Three ion pumps behind an electron microscope's column carry 5 kV and get hot while the gun is baked, so they stand in a sheet housing of two halves, mirrored in plan, that draw apart sideways; each half needs a roof, 120 a year. Measured from the plane between the halves and from the rear face, the outside of a half's wall runs along the rear to 226 mm out, forward to 253 mm, and slants in to 87 mm out at 378 mm forward, and from there to the plane the front is mostly open. A 22 mm high-voltage cable rises 26 mm to the right of the plane and 165 mm forward, in a split rubber bush whose body, 89.6 × 43.6 mm with 10 mm corner radii, is centred on the plane; the roof carries little but its own weight.

Left and right differ only by mirroring, and a flat sheet becomes its own mirror image when turned over. So the roof has no folds, and one laser-cut blank of 1.52 mm DC01 serves both halves. The walls under it have folded corners and stiffen it once it is welded on; the powder coat follows.

Its outline follows the outside of the wall. The inner edge stops 0.5 mm short of the middle plane, so the two roofs leave a 1 mm gap, too narrow for a finger, and do not hold the halves apart.

The notch for the bush runs 45 mm out from the plane and is 44 mm wide, which leaves 0.2 mm round the rubber. It is open toward the plane, so a half can be drawn off sideways without unplugging the cable. The cable itself passes only the right half, but the bush is centred, so both notches are alike.

The model, in FreeCAD:

```python
"""Housing lid. Half of the roof, notched for the high-voltage cable."""

import FreeCAD as App
import Part
from FreeCAD import Vector

SHEET = 1.52

HOUSING_HALF = 226
HOUSING_Y = (392, 517, 770)
HOUSING_NOSE = 87
HOUSING_PLAN = [(x, y - HOUSING_Y[2]) for x, y in (
    (0.5, HOUSING_Y[0]),
    (HOUSING_NOSE, HOUSING_Y[0]),
    (HOUSING_HALF, HOUSING_Y[1]),
    (HOUSING_HALF, HOUSING_Y[2]),
    (0.5, HOUSING_Y[2]),
)]

points = [Vector(x, y, -SHEET / 2) for x, y in HOUSING_PLAN]
lid = Part.Face(Part.makePolygon(points + points[:1])).extrude(Vector(0, 0, SHEET))

notch = Part.makeBox(45 + 30, 2 * 22, 2 * SHEET, Vector(-30, -165 - 22, -SHEET))
notch = notch.makeFillet(10, [e for e in notch.Edges if e.BoundBox.ZLength > SHEET])

result = lid.cut(notch)
Part.show(result)
```
